Chaff, dust and rain reach the side of this bearing first, and a ring turning with the shaft at up to 1,800 rpm has to throw them off before they get to the rubber seal. It sits on the inner ring's ground 29 mm shoulder and runs inside a 40.4 mm recess of the fixed outer ring; from the ball plane, that recess ends at the outer ring's face at 8.5 mm, and the fitted seal reaches out to 6.2 mm. There is no load but its own grip, there is one on each side of the bearing, and 200,000 are made a year.

With no load to carry, 0.46 mm DC01 strip is enough. A flat ring is blanked, and one press stroke turns its inner collar and outer rim the same way, giving a shallow channel. The steel is then blackened.

The collar's bore is 28.9 mm, 0.1 mm tight on the shoulder, so it needs no other fixing. The rim is 39.9 mm across and leaves a 0.25 mm running gap in the recess. Both walls are 1.8 mm deep, so dirt must pass a long narrow gap instead of a single edge.

Pressing the part flush with the outer ring's face sets its place without a gauge. The walls then end 6.7 mm from the ball plane, 0.5 mm short of the fitted seal. The inside bends have a 0.3 mm radius.

The part in build123d (millimetres):

```python
"""Slinger. Its outer face lies on z = 0, 8.5 from the ball plane, and its walls point to -z, towards the balls."""

from build123d import *

INNER_D = 29
SLINGER_D, SLINGER_BORE = 39.9, INNER_D - 0.1  # a running gap outside, a press fit inside
SLINGER_T, SLINGER_H, SLINGER_BEND = 0.46, 1.8, 0.3  # the collar ends 0.7 beyond the fitted lip, which swings past it


def channel(skin, depth):
    """The ring that fills the slinger's channel, out to that far from its inside."""
    wall = SLINGER_T - skin
    with BuildPart() as ring:
        with BuildSketch(Plane.XZ) as section:
            with Locations((SLINGER_BORE / 2 + wall, -wall)):
                Rectangle((SLINGER_D - SLINGER_BORE) / 2 - 2 * wall, depth - wall, align=(Align.MIN, Align.MAX))
            fillet(section.vertices().group_by(Axis.Y)[-1], SLINGER_BEND + skin)
        revolve(axis=Axis.Z)
    return ring.part


with BuildPart() as slinger:  # its collar grips the inner ring, and its rim makes a labyrinth with the outer ring
    add(channel(SLINGER_T, SLINGER_H))
    add(channel(0, SLINGER_H), mode=Mode.SUBTRACT)

result = slinger.part
```
